This plate is the bottom of a battery and electrics cabinet that is bolted to a machine's base.

In mm, x from the cabinet's front, y from the truck's middle:
- Cabinet outside: x 0 to 290, y -425 to 50. Panels 1.9 thick hang outside the floor's edges.
- Four corner posts, bent from 4.76 sheet with an outer radius of 9.5, are welded on top.
- Four M12 screws through spacers hold it to the base, at x 38 and 252, y -402 and 20.
- Four more M12 screws clamp the base, at x 38 and 252, y -288 and -98. Their heads, 18 across, end 5 below the floor, and must be reachable and removable with the cabinet in place. Their washers are 19.5 across.
- Two walls that carry a 48 kg battery pack stand along x, at y -380 and 5.
- Total load about 190 kg, on a moving truck.
- 40 a year.

Almost all the weight comes down near the four screws: the posts stand in the corners, and the battery walls lie within 25 mm of the screw rows. The middle of the floor carries little, so a flat 6.35 mm plate does without ribs. It is S235, laser-cut and welded to the posts.

It measures 286.2 x 471.2, the cabinet's outside less one panel thickness all round, so the panels cover its edges. The corners have the posts' own 9.5 radius, and the panels lie flat against both.

Holes of 13.5 take the M12 fixing screws. Over the clamping screws there are 22 mm holes. These pass not only a key but also the 18 mm head and the 19.5 mm washer, so a clamp can be renewed without lifting the cabinet off.

CAD program (CadQuery, mm):

```python
"""Cabinet floor."""

import cadquery as cq

THIN = 1.9
STRAP = 4.76
HEAVY = 6.35
CLEAR = {3: 3.4, 4: 4.5, 5: 5.5, 6: 6.6, 8: 9, 10: 11, 12: 13.5, 16: 17.5, 20: 22}  # ISO 273 clearance holes
MODULE_D = 290
NEAR = -425
BOLT_ROWS = (38, MODULE_D - 38)
CLAMP_YS = (-288, -98, 98, 288)
CABINET_FAR = 50
POST_T = STRAP
FLOOR_BOLTS = [(x, y) for x in BOLT_ROWS for y in (-402, 20)]
KEY_HOLE = 22  # in the floor, over the near clamp screws


result = (
    cq.Workplane("XY")
    .box(MODULE_D - 2 * THIN, CABINET_FAR - NEAR - 2 * THIN, HEAVY, centered=(True, True, False))
    .edges("|Z")
    .fillet(2 * POST_T)
    .translate((MODULE_D / 2, (NEAR + CABINET_FAR) / 2, 0))
    .cut(cq.Workplane("XY").pushPoints(FLOOR_BOLTS).circle(CLEAR[12] / 2).extrude(HEAVY))
    .cut(
        cq.Workplane("XY")
        .pushPoints([(x, y) for x in BOLT_ROWS for y in CLAMP_YS[:2]])
        .circle(KEY_HOLE / 2)
        .extrude(HEAVY)
    )
)
```
